Two ultrasonic transducers look ahead from a pod on top of a robotic mower, and this part closes the pod behind its face plate. The datum is the centre of the face's foot on a flat deck; the face leans back by 6 degrees. In its back is a socket 81.3 mm wide, 52.6 mm high and 2 mm deep, with upper corners of 5.6 mm radius, to be bonded to this part. A circuit board, 74 mm wide and from 16 to 48 mm up the face, sits 10 mm behind it, with screw heads to 14 mm. Two 2.9 mm screws come up through the deck, 24 mm to each side and 15 mm back, and a cable leaves downward through a 12 mm grommet, 12.5 mm back. A hatch behind, about 21 mm high, leaves a bay 88 mm wide and 31 mm deep. It sees rain, sun and handling knocks; make 20,000 a year.

This is a box open to the front, moulded in ASA because it stands in full sun. Its outline, 81 mm wide and 52.5 mm high, drops into the face's socket with 0.15 mm at the top and sides for glue, which also seals the joint.

The walls are 2.5 mm thick and lean with the face, while the underside is cut flat to sit on the deck. The box is 27 mm deep. That leaves room behind the board's screw heads for the cable to turn down, and keeps the back inside the hatch's bay in spite of the lean.

Plain walls would give the screws too little thread, so two pads rise inside to 8.5 mm above the deck. Their holes are 7.2 mm deep and blind, and let no water in. The 12 mm grommet hole lies between them.

The mould opens along the leaning axis, and one slide forms the flat floor with its three holes. The rear edges are rounded to 3.5 mm.

The model, in FreeCAD:

```python
"""Pod housing. The origin lies on the deck, at the middle of the part and in the plane of the socket's floor; y points up and z to the front."""

import math
import FreeCAD as App
import Part
from FreeCAD import Vector

THIN = 2.5
DRAFT = 1.5
INNER_BLEND = 1.2
SMALL_PILOT = 2.3
GROMMET_HOLE = 12
POD_W = 86
POD_H = 55
POD_DEPTH = 27
POD_R = 8
POD_LEAN = 6
POD_STEP = 2.5
POD_BLEND = 3.5
POD_FOOT_X = 24
POD_FOOT_BACK = 15
POD_LEAD_BACK = 12.5


def lean(height, angle=DRAFT):
    return abs(height) * math.tan(math.radians(angle))


def both(*spots):
    """Each place and its mirror image."""
    return [(side * x, *rest) for x, *rest in spots for side in (1, -1)]


def rib(start, end, z0, z1, thick=2.0, angle=0.6):
    """A straight rib that thins from z0 toward z1."""
    a, b = Vector(*start), Vector(*end)
    u = (b - a).normalize()
    v = Vector(-u.y, u.x, 0)
    wires = []
    for z, s in ((z0, 0), (z1, lean(z1 - z0, angle))):
        along, across, up = u * s, v * (thick / 2 - s), Vector(0, 0, z)
        points = [a + along - across + up, b - along - across + up, b - along + across + up, a + along + across + up]
        wires.append(Part.makePolygon(points + points[:1]))
    return Part.makeLoft(wires, True, True)


def pod_outline(z, inset, foot):
    """Seen from the front, with its lower edge at y = foot."""
    half, top, r = POD_W / 2 - inset, POD_H - inset, POD_R - inset
    k = r * (1 - math.sqrt(0.5))
    p1, p2 = Vector(-half, foot, z), Vector(half, foot, z)
    p3, p4 = Vector(half, top - r, z), Vector(half - r, top, z)
    p5, p6 = Vector(r - half, top, z), Vector(-half, top - r, z)
    return Part.Wire([
        Part.LineSegment(p1, p2).toShape(),
        Part.LineSegment(p2, p3).toShape(),
        Part.Arc(p3, Vector(half - k, top - k, z), p4).toShape(),
        Part.LineSegment(p4, p5).toShape(),
        Part.Arc(p5, Vector(k - half, top - k, z), p6).toShape(),
        Part.LineSegment(p6, p1).toShape(),
    ])


def borders(edge, face):
    return any(edge.isSame(e) for e in face.Edges)


def pod_form(wall):
    """The housing as a solid. It leans with the face, and its outside is flat below, where it stands on the deck."""
    inset = POD_STEP + wall
    form = Part.makeLoft([
        pod_outline(wall, inset, -12),
        pod_outline(wall - POD_DEPTH, inset + lean(POD_DEPTH), -12),
    ], True, True)
    form = form.rotated(Vector(0, 0, 0), Vector(1, 0, 0), -POD_LEAN)
    above = Part.makeBox(200, 100, 200, Vector(-100, wall, -100))
    if wall:
        above = above.rotated(Vector(0, wall, 0), Vector(1, 0, 0), DRAFT)
    form = form.common(above).Solids[0]

    floor = min(form.Faces, key=lambda f: f.CenterOfMass.y)
    front = max(form.Faces, key=lambda f: f.CenterOfMass.z)
    rear = min(form.Faces, key=lambda f: f.CenterOfMass.z)
    if wall:
        edges = [e for e in form.Edges if (borders(e, rear) or borders(e, floor)) and not borders(e, front)]
        return form.makeFillet(INNER_BLEND, edges)
    edges = [e for e in form.Edges if borders(e, rear) and not borders(e, floor)]
    return form.makeFillet(POD_BLEND, edges)


def pod_floor_holes():
    # For two screws and the lead's grommet
    holes = [*both((POD_FOOT_X, POD_FOOT_BACK, SMALL_PILOT, 7.2)), (0, POD_LEAD_BACK, GROMMET_HOLE, 4)]
    return [Part.makeCylinder(d / 2, deep, Vector(x, 0, -back), Vector(0, 1, 0)) for x, back, d, deep in holes]


housing = pod_form(0).cut(pod_form(THIN))
# Pads for the screws from below
pads = [rib((x, 1), (x, 8.5), 1 - POD_DEPTH, -POD_FOOT_BACK + 4, 5.6) for x in (POD_FOOT_X, -POD_FOOT_X)]
housing = housing.multiFuse(pads).removeSplitter()
housing = housing.cut(pod_floor_holes())

result = housing.removeSplitter()
Part.show(result)
```
